The glass barrel of a 50 ml reusable syringe needs a guard that also clamps it to the frame. Measure forward from the ledge in the frame's socket, where the guard must stop.

- Socket: mouth at 9.4 mm, M32 × 1 down to 1.5 mm, then a 31 mm bore.
- Stack, starting 0.6 mm behind the ledge: gasket, glass (29 mm across, 103 mm long), gasket, nozzle flange (1.4 mm thick). Gaskets and flange are 29.2 mm across. Each 1.5 mm gasket must end at 1.2 mm. Ahead of its flange the nozzle is 26.8 mm across.
- Reading: the piston's front edge is at 103.3 mm when empty and moves back 1.8 mm per millilitre. Users must see what is left.

A blocked needle puts 5 bar in the 26.6 mm glass bore. The guard is unscrewed by hand for washing, wiped with alcohol and steamed at 134 °C. We build 4,000 a year.

This part clamps, guards and shows the glass. I turn it from 32 × 27 mm brass C360 tube, then polish and chrome it. Counterboring to 29.4 mm clears the glass by 0.2 mm all round and leaves a 1.2 mm lip at the front to press on the nozzle flange.

From lip to rear end is 106.2 mm inside. The end therefore lands on the ledge just when each gasket has given 0.3 mm, and a strong hand cannot crush the glass. Ahead of that end a plain 30.8 mm pilot, 4 mm long, starts the fine thread square and clears the tap's lead.

Four windows, 12 × 76 mm with round ends, leave four strips about 11.8 mm wide. At 5 bar the nozzle pushes with 0.5 × 556 = 278 N, so the strips see 278/(4 × 11.8 × 1.3) = 4.5 MPa on top of the gaskets' squeeze.

Ticks 0.2 mm deep run from 5 to 45 ml, every fifth one longer. Beyond them solid rings hide the piston's edge near full and empty.

CAD program (FreeCAD, mm):

```python
"""Sleeve. z runs back from the front of the lip, 107.4 mm ahead of the ledge; names in _X count back from the socket's mouth."""

import math
import FreeCAD as App
import Part
from FreeCAD import Vector

ML = 1.8  # piston travel for one millilitre
GLASS_L = 103
GASKET_T = 1.5
SQUEEZE = 0.3
SLEEVE_D, SLEEVE_BORE, SLEEVE_L, LIP_BORE, LIP_T = 32, 29.4, 107.4, 27, 1.2  # it stands past the glass, and bottoms in the socket at the gaskets' squeeze
PILOT_D = 30.8
PILOT_L = 4
WINDOW_W = 12
WINDOW_L = 76
WINDOW_Z = 48
SCALE = range(5, 46)  # the millilitres at which the piston's edge lies in the window
TICK_DEPTH, TICK_FROM, TICK_ARCS = 0.2, 64, (7, 12)  # degrees from a window's middle; short and long ticks
PILOT_Z = SLEEVE_L - PILOT_L
SLEEVE_OUT = [(LIP_BORE / 2, 0), (SLEEVE_D / 2, 0, 1.2), (SLEEVE_D / 2, PILOT_Z - 0.6), (PILOT_D / 2, PILOT_Z), (PILOT_D / 2, SLEEVE_L, 0.3)]
SLEEVE_IN = [(SLEEVE_BORE / 2, SLEEVE_L), (SLEEVE_BORE / 2, LIP_T), (LIP_BORE / 2, LIP_T)]
FLANGE_T = 1.4
HEAD_T = 1.5
FLOOR_X = 10
GLASS_X = FLOOR_X - (GASKET_T - SQUEEZE) - GLASS_L
NOZZLE_X = GLASS_X - (GASKET_T - SQUEEZE)
SLEEVE_X = NOZZLE_X - FLANGE_T - LIP_T
SCALE_ZERO = NOZZLE_X + HEAD_T - SLEEVE_X  # the piston's front edge when empty, on the sleeve


def outline(corners):
    # A corner's third number is its fillet radius; only square corners have one, and never the last
    points = [Vector(c[0], 0, c[1]) for c in corners]
    edges = []
    last = points[-1]
    for i, corner in enumerate(corners):
        p = points[i]
        if len(corner) > 2:
            radius = corner[2]
            back = (points[i - 1] - p).normalize()
            ahead = (points[(i + 1) % len(points)] - p).normalize()
            start, end = p + back * radius, p + ahead * radius
            middle = p + (back + ahead) * (radius * (1 - math.sqrt(0.5)))
            edges.append(Part.LineSegment(last, start).toShape())
            edges.append(Part.Arc(start, middle, end).toShape())
            last = end
        else:
            edges.append(Part.LineSegment(last, p).toShape())
            last = p
    return Part.Face(Part.Wire(edges))


r = SLEEVE_D / 2
sleeve = outline(SLEEVE_OUT + SLEEVE_IN).revolve(Vector(0, 0, 0), Vector(0, 0, 1), 360)

# One slot through the sleeve makes two opposite windows
x, w = -SLEEVE_D, WINDOW_W / 2
low = WINDOW_Z - WINDOW_L / 2
high = WINDOW_Z + WINDOW_L / 2
slot = Part.Face(Part.Wire([
    Part.LineSegment(Vector(x, w, low + w), Vector(x, w, high - w)).toShape(),
    Part.Arc(Vector(x, w, high - w), Vector(x, 0, high), Vector(x, -w, high - w)).toShape(),
    Part.LineSegment(Vector(x, -w, high - w), Vector(x, -w, low + w)).toShape(),
    Part.Arc(Vector(x, -w, low + w), Vector(x, 0, low), Vector(x, w, low + w)).toShape(),
])).extrude(Vector(2 * SLEEVE_D, 0, 0))
for angle in (0, 90):
    sleeve = sleeve.cut(slot.rotated(Vector(0, 0, 0), Vector(0, 0, 1), angle))

# The scale: a tick each millilitre, a long one each fifth
vee = outline([(r - TICK_DEPTH, 0), (r + TICK_DEPTH, 2 * TICK_DEPTH), (r + TICK_DEPTH, -2 * TICK_DEPTH)])
vee.rotate(Vector(0, 0, 0), Vector(0, 0, 1), TICK_FROM)
ticks = [vee.revolve(Vector(0, 0, 0), Vector(0, 0, -1), arc) for arc in TICK_ARCS]
sleeve = sleeve.cut([ticks[k % 5 == 0].translated(Vector(0, 0, SCALE_ZERO + k * ML)) for k in SCALE])

result = sleeve
Part.show(result)
```
